A drone motor cools itself with a fan on its rotor. This part makes the air move; a flat 190 mm disc closes it from above.

- Datum: the rotor's rim face, on which the part stands. The face runs from 148 to 167.1 mm diameter, and the rotor's side drops straight down from there.
- The disc's underside is at 8 mm.
- Four M3 screws on a 155 mm circle pass through disc and part into the rotor.
- Air rises inside the 148 mm circle and must leave outward.
- The same part goes on motors that turn clockwise and anticlockwise, at up to 2,150 rpm.
- Outdoors, washed, -40 to 65 C.
- Needed: 1,000 a year.

Since one part serves both directions of spin, the 24 vanes are straight and radial. Curved ones would suit only one direction.

They stand on a shroud 1.5 mm thick, which lies on the rim, turns down round the rotor's corner and flares out to 187 mm. The four screws centre the ring, to 0.2 mm on the radius in their 3.4 mm holes; the short skirt has 0.4 mm of play and only guides the ring on to the rotor. Sixteen small ribs stand under the flare.

I mould it in glass-filled nylon: two dozen thin vanes come out in one shot, and the part is light. At the edge the speed is only 21 m/s, so spin hardly loads it. Vanes taper from 1.5 mm to about 1.2 mm at the top so that they leave the mould.

Four bosses of 6.6 mm reach up to the disc. They take the screws' clamping force, which would otherwise bear on the vanes.

The part in FreeCAD (millimetres):

```python
"""Fan vane ring. Heights are measured from the motor's seat: the rim face, on the rotor's cap, is at z = 79, and the disc's underside at z = 87."""

import math
import FreeCAD as App
import Part
from FreeCAD import Vector

CLEAR = {2.5: 2.9, 3: 3.4, 4: 4.5, 5: 5.5, 6: 6.6, 8: 9}
MOTOR_D = 167.1
CAP_Z = 69
CAP_RIM_TOP = 79
CAP_TOP = 87
CAP_RIM_R = 74
FAN_SCREW_R = 77.5
VANES, VANE_T, SHROUD_R, SHROUD_Z, SHROUD_T, SHROUD_RIBS, FAN_BOSS_D = 24, 1.5, 93.5, (75, 78), 1.5, 16, 6.6
SKIRT_R = MOTOR_D / 2 + 0.4
ORIGIN, AXIS_Z = Vector(0, 0, 0), Vector(0, 0, 1)


def polar(diameter, angles):
    return [(diameter / 2 * math.cos(math.radians(a)), diameter / 2 * math.sin(math.radians(a))) for a in angles]


def outline(points):
    """A face through the (radius, height) points, in the XZ plane."""
    corners = [Vector(x, 0, z) for x, z in points]
    return Part.Face(Part.makePolygon(corners + corners[:1]))


def window(x0, x1, y0, y1, z):
    """A rectangular wire at height z."""
    return Part.makePolygon([Vector(x, y, z) for x, y in ((x0, y0), (x1, y0), (x1, y1), (x0, y1), (x0, y0))])


def turned(profile):
    """Revolves (radius, height) points about z."""
    return outline(profile).revolve(ORIGIN, AXIS_Z, 360)


def around(shape, count):
    """Copies of the shape, evenly spaced about z."""
    return [shape.rotated(ORIGIN, AXIS_Z, i * 360 / count) for i in range(count)]


def fan_screws():
    return polar(2 * FAN_SCREW_R, range(45, 360, 90))


def shroud_underside():
    """From the inner edge that lies on the cap, round the rotor's corner and out along the cone."""
    return [(CAP_RIM_R, CAP_RIM_TOP), (SKIRT_R, CAP_RIM_TOP), (SKIRT_R + 0.1, SHROUD_Z[0]), (SKIRT_R + 1.5, SHROUD_Z[0]), (SHROUD_R, SHROUD_Z[1])]


def shroud_middle():
    """A line inside the shroud's wall, where the vanes end and the mould parts."""
    (inner, top), (skirt, _), (_, low), _, (outer, lip) = shroud_underside()
    return [(inner, top + SHROUD_T / 2), (skirt + 0.6, top + SHROUD_T / 2), (skirt + 0.9, low + SHROUD_T / 2), (skirt + 1.5, low + SHROUD_T / 2), (outer, lip + SHROUD_T / 2)]


under, skirt = shroud_underside(), SKIRT_R
over = [(SHROUD_R, SHROUD_Z[1] + SHROUD_T), (skirt + 2.4, SHROUD_Z[0] + SHROUD_T + 0.4), (skirt + 1.5, SHROUD_Z[0] + SHROUD_T + 1), (skirt + 1.3, CAP_RIM_TOP + SHROUD_T), (CAP_RIM_R, CAP_RIM_TOP + SHROUD_T)]

vane = Part.makeLoft([window(CAP_RIM_R + 1 + lean, SHROUD_R - 0.2 - lean, lean - VANE_T / 2, VANE_T / 2 - lean, z) for z, lean in ((SHROUD_Z[0], 0), (CAP_TOP, 0.15))], True, True)
vane = vane.cut(turned([(CAP_RIM_R, CAP_Z), *shroud_middle(), (SHROUD_R, CAP_Z)]))

rib = outline([(skirt + 2, SHROUD_Z[0] + 0.5), (skirt + 3.5, SHROUD_Z[0] + 0.1), (SHROUD_R - 0.5, SHROUD_Z[1] - 0.7), (SHROUD_R - 0.5, SHROUD_Z[1] + 0.2)])
rib = rib.translated(Vector(0, -0.5, 0)).extrude(Vector(0, 1, 0))

bosses = [Part.makeCone(FAN_BOSS_D / 2, FAN_BOSS_D / 2 - 0.2, CAP_TOP - CAP_RIM_TOP - 0.5, Vector(x, y, CAP_RIM_TOP + 0.5)) for x, y in fan_screws()]
holes = [Part.makeCone(CLEAR[3] / 2, CLEAR[3] / 2 + 0.1, CAP_TOP - CAP_RIM_TOP, Vector(x, y, CAP_RIM_TOP)) for x, y in fan_screws()]

ring = turned(under + over)
ring = ring.multiFuse(around(vane, VANES) + around(rib, SHROUD_RIBS) + bosses).removeSplitter()
ring = ring.cut(holes).removeSplitter()

result = ring
Part.show(result)
```
